The liquid block of a 50 mL bottle-top burette joins bottle, cylinder and outlet selector and carries the head. In millimetres from its axis and underside, it takes a 36/32 glass cylinder at height 20 in a 36x2.5 O-ring, with a 4 wide sleeve key behind and a 46x1.5 ring nut at 26 to 33; a swivel ring round a 30 neck, caught at -6.5; an M12x1 inlet valve with a 6 ball, seated from -4.5 to 7; a 4 return tube 11 forward; selector spigots of 7 and 4.5 at heights 15.5 and 6, whose flange meets it 28 forward under a drop-on holder; and an M8 vent screw 23 behind at height 11. Forced against a capped outlet, the drive adds 366 N and 4.5 bar, in watery or alcoholic titrants, acids and bases to 1 mol/L at 15 to 40 C; make 10,000 yearly.

PFA resists all these liquids and, unlike PTFE, can be injection moulded, so cores form the passages. Each passage is straight and opens to the top, bottom, front or back. Only the M8 and M12 threads are tapped afterwards.

A solid lump of PFA would sink and hold voids. The waist is therefore cored out to tubes, a 2.4 mm web and three cross ribs, 2.8 mm at the root, which support the cup's 3 mm floor.

With the outlet capped, 4.5 bar acts out to the O-ring's 40 mm gland and pulls 0.45 × π × 20² = 565 N between floor and ring nut. Beside the O-ring the cup wall is 2 mm thick and sees 565/(π × (22² − 20²)) = 2.1 MPa lengthwise. Round its girth the pressure stretches it more, by up to 0.45 × 20/2 = 4.5 MPa.

The inlet ball rises against a slot of 5.2 x 2.4 mm. The ball covers only its middle, so it can't shut off the filling. The front flange narrows upward by 0.7 degrees a side, so the holder drops on easily and closes up at the end.

The model, in CadQuery:

```python
"""Valve block."""

from math import radians, tan
import cadquery as cq

DRAFT = 0.7
SLOPE = tan(radians(DRAFT))
HOSE_GRIP = 0.3
SQUEEZED = 0.8  # what is left of an O-ring's cord in its gland
SEAT = -8.5
SWIVEL_R = 18.6
SWIVEL_STEP = -6.5
SWIVEL_BARB = 0.45
GLASS_D = 36
FLOOR = 20
BLOCK_NECK = 15
CUP_D = 46
CUP_THREAD = 26
CUP_RIM = 33
CUP_CORD, GLAND_LOW, GLAND_TOP, SEAL_CORD, GLAND_L, LEAD_IN = 2.5, 23, 26.3, 1.5, 2.6, 0.5
CUP_KEY = (4, 2.5)  # width and depth of the notch that the sleeve is keyed in
OUT_H, BACK_H, VENT_H, SIDE_Y, PORT = 15.5, 6, 11, 11, 2.4
SOCKET_Y, BLOCK_FRONT, BLOCK_BACK, OUT_D, BACK_D = -21.5, -28, 23, 7, 4.5
FLANGE_W = 17.6
FLANGE_T = 3.3
FLANGE_TOP = 22
VALVE_D = 12
VALVE_PITCH = 1
VALVE_TOP = 7
VALVE_THREAD = (-4.5, 1.2)
VALVE_TAP, SEAL_BORE, SEAL_T = 7.2, 7, SQUEEZED * SEAL_CORD
VENT_D = 8
VENT_DEPTH = 13
HOSE_D = 4
SLEEVE_LOW = CUP_RIM + 0.4


def upright(y):
    """The profile plane for parts turned about a vertical axis through y."""
    return cq.Plane.XZ((0, y, 0))


def aft(z):
    """The profile plane for parts turned about an axis that runs toward the back at height z."""
    return cq.Plane.XY((0, 0, z))


def turned(*points, on=upright(0)):
    """The (radius, height) outline, revolved about the plane's y axis."""
    return cq.Workplane(on).polyline(points).close().revolve(360, (0, 0, 0), (0, 1, 0))


def post(d, start, end, on=upright(0), draft=0):
    """A round post along the plane's y axis, d at its start and narrowing by its draft."""
    return turned((0, start), (d / 2, start), (d / 2 - abs(end - start) * tan(radians(draft)), end), (0, end), on=on)


def drilled(d, start, depth, on):
    """A blind hole down from its start that ends in the drill's point."""
    return turned((0, start), (d / 2, start), (d / 2, start - depth), (0, start - depth - 0.3 * d), on=on)


def slab(x, y, z):
    """A box between three pairs of limits."""
    low, high = zip(x, y, z)
    return cq.Workplane("XY").box(*(b - a for a, b in zip(low, high)), centered=False).translate(low)


def loft(*sections):
    """A solid with straight sides through closed polygons."""
    wires = [cq.Wire.makePolygon(points, close=True) for points in sections]
    return cq.Workplane(obj=cq.Solid.makeLoft(wires, True))


def rib(x, z, root, tip):
    """A slab along y that tapers from its root to its tip."""
    ends = [(root, 0), (tip, abs(tip - root) * SLOPE)]
    (x0, x1), (z0, z1) = sorted(x), sorted(z)
    return loft(*([(x0 + e, y, z0 + e), (x1 - e, y, z0 + e), (x1 - e, y, z1 - e), (x0 + e, y, z1 - e)] for y, e in ends))


def fin(x, y, root, tip):
    """A slab along z that tapers from its root to its tip."""
    return rib(x, [-v for v in y], root, tip).rotate((0, 0, 0), (1, 0, 0), 90)


def hose_socket(mouth, bottom, on):
    """Cutter for a socket whose bead grips a hose; it opens toward the underside."""
    r, bead = (HOSE_D - HOSE_GRIP) / 2 + 0.07, (HOSE_D - HOSE_GRIP) / 2
    return turned((0, mouth - 6), (r + 0.2, mouth - 6), (r + 0.2, mouth), (bead, mouth + 1.5), (bead, mouth + 2), (r, mouth + 2.3), (r, bottom), (0, bottom), on=on)


def flanges(low):
    """The flanges of block and selector, face to face. They taper upward and to both sides."""
    def section(h):
        w, t = FLANGE_W / 2 - h * SLOPE, FLANGE_T - h * SLOPE
        return [(s * x, BLOCK_FRONT + s * (t - abs(x) * SLOPE), h) for s in (1, -1) for x in (-w, 0, w)]
    return loft(section(low), section(FLANGE_TOP))


def cup_key(play):
    return fin((-CUP_KEY[0] / 2 - play, CUP_KEY[0] / 2 + play), (19.2 - 10 * play, 22 + 20 * play), SLEEVE_LOW, CUP_RIM - CUP_KEY[1] - 4 * play)


def block_cores():
    """The block's passages, by the side on which they open. The filling valve's socket ends in the groove for its seal."""
    front, back, bore = upright(-SIDE_Y), upright(SIDE_Y), (VALVE_D - VALVE_PITCH) / 2
    slot = (
        cq.Workplane("XY", origin=(0, 0, VALVE_TOP))
        .placeSketch(cq.Sketch().rect(5.2, PORT).vertices().fillet(1))
        .extrude(FLOOR, taper=-DRAFT)
    )
    valve = turned((0, VALVE_THREAD[0]), (bore, VALVE_THREAD[0]), (bore - 0.12, VALVE_TOP + SEAL_T), (SEAL_BORE / 2, VALVE_TOP + SEAL_T), (SEAL_BORE / 2, VALVE_TOP), (0, VALVE_TOP))

    def socket(d):
        return [(0, -40), (d / 2 + SEAL_T + 0.3, -40), (d / 2 + SEAL_T + 0.3, BLOCK_FRONT), (d / 2 + SEAL_T, BLOCK_FRONT + LEAD_IN), (d / 2 + SEAL_T, BLOCK_FRONT + GLAND_L),
                (d / 2 + 0.1, BLOCK_FRONT + GLAND_L), (d / 2 + 0.06, SOCKET_Y), (PORT / 2, SOCKET_Y), (PORT / 2, -SIDE_Y), (0, -SIDE_Y)]

    return {"top": [slot, post(PORT + 0.2, OUT_H - PORT / 2 - 0.2, FLOOR + 1, front, -DRAFT)],
            "bottom": [valve, hose_socket(SEAT + 0.3, -2, front), post(3, -3, BACK_H + PORT / 2 + 0.3, front, DRAFT), post(3, -1, VENT_H, back, DRAFT)],
            "front": [turned(*socket(d), on=aft(h)) for h, d in ((OUT_H, OUT_D), (BACK_H, BACK_D))],
            "back": [drilled(6.8, BLOCK_BACK + 6, VENT_DEPTH + 8, aft(VENT_H))]}


tapped = True

glass, gland, low, under, barb = GLASS_D / 2 + 0.1, GLASS_D / 2 + SQUEEZED * CUP_CORD, SEAT + 0.3, FLOOR - 3, SWIVEL_STEP - 0.08
part = turned((0, 0), (SWIVEL_R, 0), (CUP_D / 2, 0.3), (CUP_D / 2, 2.6), (21, 5), (21, FLOOR), (22, GLAND_LOW), (22, CUP_THREAD - 1), (CUP_D / 2, CUP_THREAD), (CUP_D / 2, CUP_RIM), (0, CUP_RIM))
for s in (-1, 1):  # the waist is cored out to a web and three ribs
    room = (
        cq.Workplane("XZ", origin=(0, 30, 0))
        .polyline([(s * 1.2, 2.8), (s * 30, 2.4), (s * 30, under + 0.4), (s * 1.2, under)])
        .close()
        .extrude(60)
    )
    for y in (-SIDE_Y, 0, SIDE_Y):
        room = room.cut(rib((y - 1.4, y + 1.4), (0, FLOOR), 0, s * 31).rotate((0, 0, 0), (0, 0, 1), -90))
    part = part.cut(room)
part = part.union(turned((12.7, low), (BLOCK_NECK - 0.1, low), (BLOCK_NECK + SWIVEL_BARB, low + 1), (BLOCK_NECK + SWIVEL_BARB, barb), (BLOCK_NECK, barb), (BLOCK_NECK, 1), (12.5, 1)))
part = part.union(turned((0, VALVE_THREAD[0]), (8.1, VALVE_THREAD[0]), (8.2, 0), (8.2, VALVE_TOP + 1), (5.4, VALVE_TOP + 4), (5.4, FLOOR), (0, FLOOR)))
part = part.union(post(6.6, 1, low, upright(-SIDE_Y), DRAFT))
for y, start, end in ((-SIDE_Y, 1, BACK_H + 2.8), (-SIDE_Y, OUT_H - 2.8, FLOOR - 1), (SIDE_Y, 1, VENT_H)):
    part = part.union(post(6.2, start, end, upright(y)))
part = part.union(flanges(0.3).intersect(slab((-20, 20), (BLOCK_FRONT, 0), (0, 30))))
part = part.union(slab((-1.2, 1.2), (BLOCK_FRONT, -20), (0.4, OUT_H)))
for h, d in ((OUT_H, OUT_D), (BACK_H, BACK_D)):
    part = (
        part.union(post(d + 4.8, BLOCK_FRONT, BLOCK_FRONT + GLAND_L + 1.4, aft(h)))
        .union(post(d + 3.6, BLOCK_FRONT, SOCKET_Y + 1.8, aft(h)))
        .union(post(5.6, SOCKET_Y, -SIDE_Y, aft(h)))
    )
part = part.union(turned((0, 4), (5, 7.2), (VENT_D / 2 + 2, 10), (VENT_D / 2 + 2, BLOCK_BACK), (0, BLOCK_BACK), on=aft(VENT_H)))
part = part.cut(turned((0, FLOOR), (glass, FLOOR), (glass, GLAND_LOW), (gland, GLAND_LOW), (gland, GLAND_TOP - 0.4), (gland + 0.3, CUP_RIM), (0, CUP_RIM)))
part = part.cut(cup_key(0.08))
for passages in block_cores().values():
    for passage in passages:
        part = part.cut(passage)
if tapped:
    part = part.cut(post(VENT_D, BLOCK_BACK - VENT_DEPTH, BLOCK_BACK, aft(VENT_H)))
    part = part.cut(post(VALVE_D, VALVE_THREAD[0], VALVE_THREAD[0] + VALVE_TAP))

result = part
```
